A driven conveyor roller turns on a fixed axle between two deck rails whose inner faces are 1,404 mm apart. Measured from the front rail's face, its two bearings, 20 × 47 × 14 mm, occupy 6 to 20 mm and 1,376 to 1,390 mm. Each rail has an 11 mm hole for an M10 bolt into the axle's end. The roller must stay in place lengthwise, with about 1 mm of play at each end, and come out with its axle as one unit. In the worst case half of a 1,200 kg pallet, 5.9 kN, rests on one roller. We need 360 a year.

Each end carries 2.9 kN. The longer lever, from the rear rail to its bearing's middle, is 21 mm, so the bending moment is 62 N m. That is 79 MPa in a 20 mm bar of C45. The shaft still curves over its length. I estimate a tilt of about 1° at the bearings, and deep-groove ones of this size should see no more than about 0.15°. So I ask the roller's designer for self-aligning 1204 bearings, which are also 20 × 47 × 14 mm and take 2.5°, and the axle is drawn for them. Some makes are rated for only 2.6 kN at rest, less than the 2.9 kN here, so they must be of a make rated for 3.4 kN. They usually come without seals, so they are to be packed with grease. Running under full load still needs a test.

Both bearings fit the same diameter, so I buy bar ground to h6 and leave its surface alone. It is sawn to 1,404 mm and tapped M10 at both ends. Two 1.3 mm circlip grooves lie 1 mm outside the bearings, which allows for the welded roller's length. The rear gap is wide enough for a spanner, so flats 17 mm across are cut there to hold the axle while its bolts are tightened.

CAD program (build123d, mm):

```python
"""Roller axle. z runs along it from its middle toward the rear rail; the front rail's face lies at z = -702.

The deck's figures below count from a point 36 in front of that middle.
"""

from collections import namedtuple
from functools import cache
from build123d import *

Z = Vector(0, 0, 1)
BOTH = (-1, 1)
PITCH = {3: 0.5, 4: 0.7, 5: 0.8, 6: 1, 8: 1.25, 10: 1.5, 12: 1.75, 16: 2}  # ISO 261, coarse
Bore = namedtuple("Bore", "at out d depth tapped blind sink", defaults=(False, False, 0))


def tapped(at, out, d, depth, blind=False):
    return Bore(at, out, d, depth, True, blind)


EDGE = 0.5  # lead-in chamfers
DECK_T = 4
DECK_FRONT = -670
DECK_REAR = 742
CUP_END, HEAD_END = DECK_FRONT + DECK_T + 6, DECK_REAR - DECK_T - 14  # the bearings stand close to the webs; at the rear a spanner fits between
ROLLER_BEARING = (20, 47, 14)  # 1204, self-aligning, since the loaded axle tilts by about 1 degree in them
CUP_THROAT = 41
ROLLER_AXLE_L = DECK_REAR - DECK_FRONT - 2 * DECK_T
ROLLER_AXLE_Y, ROLLER_FLATS = (DECK_FRONT + DECK_REAR) / 2, (17, 9)  # the flats hold it while its bolts are turned
ROLLER_GROOVE, ROLLER_PLAY = (19, 1.3), 1  # DIN 471; the play covers the length of the welded tube
ROLLER_GROOVE_Y = (CUP_END - ROLLER_PLAY - ROLLER_GROOVE[1], HEAD_END + ROLLER_PLAY)
ROLLER_AXLE_HOLES = [tapped((0, 0, b * ROLLER_AXLE_L / 2), Z * b, 10, 24, True) for b in BOTH]


def seat(at, out=Z, along=None):
    """The place whose z points along out and whose x lies along along."""
    return Plane(origin=at, z_dir=out, x_dir=along).location


def block(x0, x1, y0, y1, z0, z1, mode=Mode.ADD):
    with Locations(((x0 + x1) / 2, (y0 + y1) / 2, (z0 + z1) / 2)):
        Box(abs(x1 - x0), abs(y1 - y0), abs(z1 - z0), mode=mode)


def drilled_depth(hole):
    """How deep the drill's full diameter goes: past a blind thread by three pitches."""
    return hole.depth + (3 * PITCH[hole.d] if hole.tapped and hole.blind else 0)


def drill(holes):
    for hole in holes:
        core, deep = (hole.d - PITCH[hole.d] if hole.tapped else hole.d) / 2, drilled_depth(hole)
        rim = [(hole.sink / 2, 0), (hole.d / 2, (hole.sink - hole.d) / 2)] if hole.sink else [(hole.d / 2, 0)]
        wall = [(hole.d / 2, hole.depth)] + ([(core, hole.depth), (core, deep)] if deep > hole.depth else [])
        with Locations(seat(hole.at, -hole.out)):
            add(revolved([(0, 0), *rim, *wall, (0, deep + 0.6 * core * hole.blind)]), mode=Mode.SUBTRACT)


def revolved(profile):
    """The body of revolution about z of the points (radius, z)."""
    with BuildPart(mode=Mode.PRIVATE) as body:
        with BuildSketch(Plane.XZ):
            Polygon(*profile, align=None)
        revolve(axis=Axis.Z)
    return body.part


def flats(across, z0, z1):
    """For a spanner, on the two sides that face x."""
    for a in BOTH:
        block(a * across / 2, a * across, -across, across, z0, z1, Mode.SUBTRACT)


def groove(floor, beyond, z, width):
    """A circlip's groove from z up, between two diameters."""
    add(revolved([(floor / 2, z), (beyond / 2, z), (beyond / 2, z + width), (floor / 2, z + width)]), mode=Mode.SUBTRACT)


ROLLER_AXLE_END = [(ROLLER_BEARING[0] / 2 - EDGE, ROLLER_AXLE_L / 2), (ROLLER_BEARING[0] / 2, ROLLER_AXLE_L / 2 - EDGE)]


@cache
def make_roller_axle():
    end = ROLLER_AXLE_L / 2
    with BuildPart() as axle:
        add(revolved([(0, end), *ROLLER_AXLE_END, *[(r, -z) for r, z in reversed(ROLLER_AXLE_END)], (0, -end)]))
        for y in ROLLER_GROOVE_Y:
            groove(ROLLER_GROOVE[0], CUP_THROAT, y - ROLLER_AXLE_Y, ROLLER_GROOVE[1])
        flats(ROLLER_FLATS[0], end - ROLLER_FLATS[1], end)
        drill(ROLLER_AXLE_HOLES)
    return axle.part


result = make_roller_axle()
```
